Subject: the pin of a lift-off door hinge on an electrical box. The door weighs about 6 kg and hangs on two pins, 300 mm apart, with their axes upright.
- Below, the pin is fixed for good in a steel lug 3.42 mm thick with a 5.1 mm hole.
- Above, the door's lug turns on it. That lug is also 3.42 mm thick, has a 5.3 mm hole, and must run 1 mm above the fixed one.
- The door swings 95°. It is lowered on from above and must not jump off when knocked upward.
- Load: up to 370 N across the pin at the door's lug, and 60 N down.
- The hinge sits outside the door's seal, where water jets reach it. The body is powder coated with the pin already in place.
- We need 4,000 a year.

Water reaches this pin, and the door's lug would rub through any coating on it. So it is turned from 304 stainless bar and left bare when the body is coated.

It is one 5 mm pin with a collar 8 mm in diameter and 1 mm thick. The collar sets the gap between the lugs and carries the door's weight, so no loose washer is needed. Below it, 3.42 mm of shank fills the fixed lug's hole and is welded from underneath, away from the bearing.

Above the collar the pin is 20 mm long, though the door's lug takes up only 3.42. The door must therefore rise 20 mm before it comes off. A 0.5 mm chamfer on the tip helps the lug find it.

The side load acts 2.7 mm above the fixed lug. That gives 370 x 2.7 / 12.3 = 81 MPa in the 5 mm shank, which 304 bears easily.

CAD program (OpenSCAD, mm):

```openscad
// Hinge pin.

$fn = 96;

HEAVY = 3.42;
PIN_D = 5;
COLLAR_D = 8;
COLLAR_T = 1;
HINGE_PIN_L = 20;
PIN_CHAMFER = 0.5;
length = HINGE_PIN_L;
spigot = HEAVY;

module pin() {
    rotate_extrude()
        polygon([
            [0, -COLLAR_T - spigot],
            [PIN_D / 2, -COLLAR_T - spigot],
            [PIN_D / 2, length - PIN_CHAMFER],
            [PIN_D / 2 - PIN_CHAMFER, length],
            [0, length]
        ]);
}

module collar() {
    translate([0, 0, -COLLAR_T])
        cylinder(d = COLLAR_D, h = COLLAR_T);
}

union() {
    pin();
    collar();
}
```
